- Holds down the upper end of a compression spring that levels a barn robot's blade.
- Datum: the spring's axis; y runs toward the post behind it.
- Post: top face 52 wide, from y 22.5 to 37.5, with two M6 threads, 26 deep, at x ±15, y 30. It is level with the spring's upper end when fitted.
- Spring: outside 32, free length 77, fitted length 60, 14.6 N/mm. As the blade rolls it is pressed by 13 mm more.
- A centring disc inside the spring is held by one M6 screw from below, on the axis.
- The spring must be fitted without a special tool.
- Splashed with slurry. Yearly need: 800, two for each robot.

The greatest spring force is (17 + 13) × 14.6 = 440 N, acting 30 mm in front of the post's screws. A flat cantilever carries that: 13.2 N·m on the 38.8 mm that their holes leave of the width, 6 thick, is 57 MPa. So I cut it from 6 mm stainless 304 and tumble it, with no bend or rib.

The plate is as wide as the post where it lies on it, and narrows to a rounded nose that ends level with the spring's edge. On the axis it has an M6 thread for the disc's screw.

Two 6.6 holes pass the post's screws. These also replace a fitting tool: started on the longer spring, they draw it down 17 mm to its fitted length. For that they are 30 long: 30 - 6 - 17 = 7 mm is in the thread at the start, and 24 mm of its 26 at the end.

The plate pries about its rear edge, so the pair of screws pulls with 440 × 37.5 / 7.5 = 2.2 kN, or 1.1 kN each. M6 takes that easily.

CAD program (FreeCAD, mm):

```python
"""Spring plate. The origin lies on the spring's axis; its two screws draw the spring down to its fitted length."""

import math
import FreeCAD as App
import Part
from FreeCAD import Vector

SIDES = (1, -1)  # left, right
TOP_T = 6
ROLL_SPRING_AT = (150, -31)
HORN_W = 52
HORN_PITCH = 30
ROLL_SPRING_D = 32
BAR_Y = -8.5
BAR_T = 15


def corners(points):
    """Each corner as the three points of its radius."""
    spots, out = [Vector(x, y, 0) for x, y, _ in points], []
    for k, here in enumerate(spots):
        radius = points[k][2]
        back = (spots[k - 1] - here).normalize()
        on = (spots[(k + 1) % len(spots)] - here).normalize()
        half = back.getAngle(on) / 2
        reach = radius / math.tan(half)
        out.append((here + back * reach, here + (back + on).normalize() * (radius / math.sin(half) - radius), here + on * reach))
    return out


def outline(points):
    """A face inside the corners (a, b, radius)."""
    arcs, edges = corners(points), []
    for arc, following in zip(arcs, arcs[1:] + arcs[:1]):
        edges.append(Part.Arc(*arc).toShape())
        edges.append(Part.LineSegment(arc[-1], following[0]).toShape())
    return Part.Face(Part.Wire(edges))


def holes(d, spots):
    """Cylinders for holes right through the plate."""
    return [Part.makeCylinder(d / 2, TOP_T + 2, Vector(x, y, -1)) for x, y in spots]


def horn_screws():
    """As seen from the spring's axis."""
    return [(k * HORN_PITCH / 2, BAR_Y + BAR_T / 2 - ROLL_SPRING_AT[1]) for k in SIDES]


r, back = ROLL_SPRING_D / 2, BAR_Y + BAR_T - ROLL_SPRING_AT[1]
plate = outline([(r - 2, -r, 12), (HORN_W / 2, back - BAR_T, 10), (HORN_W / 2, back, 3), (-HORN_W / 2, back, 3), (-HORN_W / 2, back - BAR_T, 10), (2 - r, -r, 12)]).extrude(Vector(0, 0, TOP_T))
for hole in holes(6, [(0, 0)]) + holes(6.6, horn_screws()):
    plate = plate.cut(hole)

result = plate
Part.show(result)
```
